- Weather cover over one battery on a vehicle's shelf, lifted off to change the battery.
- Datum: deck surface, shelf's centre line, front of the free space. That space is 356 mm long, between two other covers.
- The shelf's upright rims have inner faces at ±132 mm. M6 screws come through them from outside at x = 125 and 257 mm, 38 mm up.
- Battery: centred at x = 195, 22 mm off the centre line, 290 x 160 mm; its straps reach 191 mm up. A plug at its front reaches to x = 20.
- Two carrying handles are screwed on top, at x = 122 and 330, ±93 mm across.
- Two rubber fenders wrap over the cover at x = 51 and 314. Their screws sit 16 mm either side, 41 mm up.
- Rain and knocks from cargo. 400 a year.

The cover is a single strip of 1.5 mm DC01 folded over the battery, 340 mm long, with its ends left open for separate end plates. Four bends make it; a drawn box would need a press tool that 400 a year do not repay. At about 2.5 kg it lifts easily.

It is 263 mm wide, which leaves 0.5 mm to each rim, so it drops inside them. Some rain can seep through that gap onto the deck. The top stands 204 mm above the deck, with some 11 mm between its inner face and the straps. Sloped shoulders of 26 mm stiffen the long edges and turn knocks aside. The lower edge stops 4 mm above the deck, clear of the rims' bends.

The rim's screws need threads that stay with the hood, so each wall has two 8.7 mm holes for M6 clinch nuts. Handles and fenders carry little and use 4.2 mm tapping screws, in 3.3 mm holes.

CAD program (CadQuery, mm):

```python
"""Box hood. The front of the free space is at x = 690, the deck at z = 348, and the shelf's centre line at y = 0."""

import cadquery as cq

SHELF_T = 3
SHELF_Y = 135
SCREW_Z = 386
COVER_PLAY = 0.5
SKIN_T = 1.5
BOX_X, BOX_Y, BOX_Z, BOX_CHAMFER = (702, 1042), SHELF_Y - SHELF_T - COVER_PLAY, (352, 552), 26
BOX_SCREWS_X = (815, 947)
BAND_X = (741, 1004)
BAND_SCREWS = (-16, 16)
HANDLE_X = (812, 1020)
HANDLE_SCREW_Y = 93
PILOT_HOLE = 3.3
CLINCH_HOLE = {5: 6.4, 6: 8.7}
SIDES = (-1, 1)


def hood_line(half, low, top, bevel):
    """The outside of a cover with two chamfered shoulders."""
    return [(half, low), (half, top - bevel), (half - bevel, top), (bevel - half, top), (-half, top - bevel), (-half, low)]


BOX_LINE = hood_line(BOX_Y, *BOX_Z, BOX_CHAMFER)

side = cq.Workplane("XZ", origin=(0, -BOX_Y, 0))
top = cq.Workplane("XY", origin=(0, 0, BOX_Z[1]))

result = (
    cq.Workplane("YZ", origin=(BOX_X[0], 0, 0))
    .polyline(BOX_LINE)
    .close()
    .extrude(BOX_X[1] - BOX_X[0])
    .edges("|X and (not <Z)")
    .fillet(2 * SKIN_T)
    .faces("<X or >X or <Z")
    .shell(-SKIN_T)
    .copyWorkplane(side)
    .pushPoints([(x, SCREW_Z) for x in BOX_SCREWS_X])
    .hole(CLINCH_HOLE[6])
    .copyWorkplane(side)
    .pushPoints([(x + dx, SCREW_Z + 3) for x in BAND_X for dx in BAND_SCREWS])
    .hole(PILOT_HOLE)
    .copyWorkplane(top)
    .pushPoints([(x, k * HANDLE_SCREW_Y) for x in HANDLE_X for k in SIDES])
    .hole(PILOT_HOLE, SKIN_T)
)
```
